Fourteen samarium-cobalt magnets, discs of 12 x 5 mm, feed a ferrofluidic shaft seal. They stand between two magnetic steel pole rings, all facing the same way, and need a part that spaces them evenly round the shaft.

That part lies in the housing's 80.02 mm bore. The shaft turning inside it is 48 mm thick. The pole rings' flat faces reach from 49.2 to 79 mm diameter. A clamping force of about 10 kN runs from one ring through your part to the other, and the brittle magnets must carry none of it. Keep the rings close together all the same, since every extra gap at the magnets costs flux. A spacer elsewhere makes up the length of the stack.

It runs at up to 80 °C. Drops of ferrofluid may come off the shaft, and leaking cooling water may creep in from outside, where the housing has a drain groove. Yearly need: 200.

A magnetic cage would short-circuit the magnets, so this one is aluminium 6061-T6, turned as a flat ring and drilled.

It is 5.2 mm thick, 0.2 mm more than the magnets. The clamping force therefore passes through the aluminium and leaves them free, at the price of only a small gap. Outside the pockets about 1,250 mm² touches the pole rings: 10,000 N / 1,250 mm² = 8 N/mm², which is little for this alloy.

The fourteen pockets are 12.2 mm wide, so the magnets drop in. On a radius of 32.5 mm they lie midway across the ring, with 1.4 mm of wall inside and 1.3 mm outside, and 2.3 mm between neighbours. The closed inner wall keeps thrown fluid off the magnets.

The 50 mm bore clears the shaft by 1 mm. Outside, 79.8 mm leaves a gap of 0.11 mm, through which leaked water can reach the drain groove.

The part in build123d (millimetres):

```python
"""Magnet cage."""

from math import dist
from build123d import *

MAGNETS, MAGNET_D, MAGNET_T, MAGNET_R = 14, 12, 5, 32.5
CAGE_D, CAGE_BORE, POCKET_D = 79.8, 50, MAGNET_D + 0.2
CAGE_T = MAGNET_T + 0.2  # the thickest magnet stays clear of the clamping force


def corners(profile):
    """The profile's points, with its chamfers cut."""
    points = []
    for k, (d, z, *cut) in enumerate(profile):
        if not cut:
            points.append((d, z))
            continue
        for d1, z1, *_ in (profile[k - 1], profile[(k + 1) % len(profile)]):
            share = cut[0] / dist((d / 2, z), (d1 / 2, z1))
            points.append((d + (d1 - d) * share, z + (z1 - z) * share))
    return points


def section(profile):
    with BuildSketch(Plane.XZ, mode=Mode.PRIVATE) as half:
        Polygon(*[(d / 2, z) for d, z in corners(profile)], align=None)
    return half.sketch


def band(outside, bore, start, end, *cut):
    return [(bore, start, *cut), (outside, start, *cut), (outside, end, *cut), (bore, end, *cut)]


MAGNET_CAGE = band(CAGE_D, CAGE_BORE, 0, CAGE_T, 0.3)

with BuildPart() as cage:
    revolve(section(MAGNET_CAGE))
    with PolarLocations(MAGNET_R, MAGNETS):
        Hole(POCKET_D / 2)

result = cage.part
```
